80,000 of these plain bearings a year carry the driven ends of a pool robot's brushes in its side plates. From the bearing's inner end (z = 0), the plate's hole runs from z = 2 to 25 and tapers from 27.0 to 26.5 mm. The brush's journal tapers from 22.2 to 21.6 mm over the bearing's length, with a shoulder at z = −0.3, and a turning gear or wheel begins at z = 29. The journal turns at up to 100 rpm in sandy, chlorinated water without any grease; a jammed drive presses it sideways with about 200 N.

Water is the only lubricant, and a bearing that swelled would grip its journal. HDPE does not swell in water and slides well on plastic.

The load is light for the area: 200 / (22 × 28.7) = 0.3 MPa. That leaves room for about 0.4 mm of play round the journal, so that fine sand can wash through.

The sleeve is 28.7 mm long and ends 0.3 mm before the gear. Its wall is about 2.3 mm throughout, because bore and outside taper together; the taper also serves as the mould's draft. At the plate's inner face it is 0.08 mm over the hole, which holds it by a press fit without screws.

A flange 32 mm across and 2 mm thick stops it in the plate and takes the brush's shoulder. The bore has a lead-in at that end for the journal.

The part in FreeCAD (millimetres):

```python
"""Brush bush. A plain bearing for a brush axle, pressed into the side plate."""

import math
import FreeCAD as App
import Part
from FreeCAD import Vector

PLAY = 0.3
SLIGHT = math.tan(math.radians(0.6))
WHEEL_IN = 177
JOURNAL_D = 22
SLEEVE_D = 27
BRUSH_IN = 10
ROW_WIDE = 26
ROWS = 5
BRUSH_OUT = BRUSH_IN + ROWS * ROW_WIDE

length, bore, seat = WHEEL_IN - PLAY - BRUSH_OUT - 8, (JOURNAL_D + PLAY) / 2, SLEEVE_D / 2 + 0.04
points = [(bore + 0.8, 0), (16, 0), (16, 2), (seat, 2), (seat - SLIGHT * (length - 2.6), length - 0.6), (seat - 0.8, length),
          (bore - 0.15, length), (bore + 0.15, 0.6)]
profile = Part.makePolygon([Vector(x, 0, z) for x, z in points + points[:1]])
bush = Part.Face(profile).revolve(Vector(0, 0, 0), Vector(0, 0, 1), 360)

result = bush
Part.show(result)
```
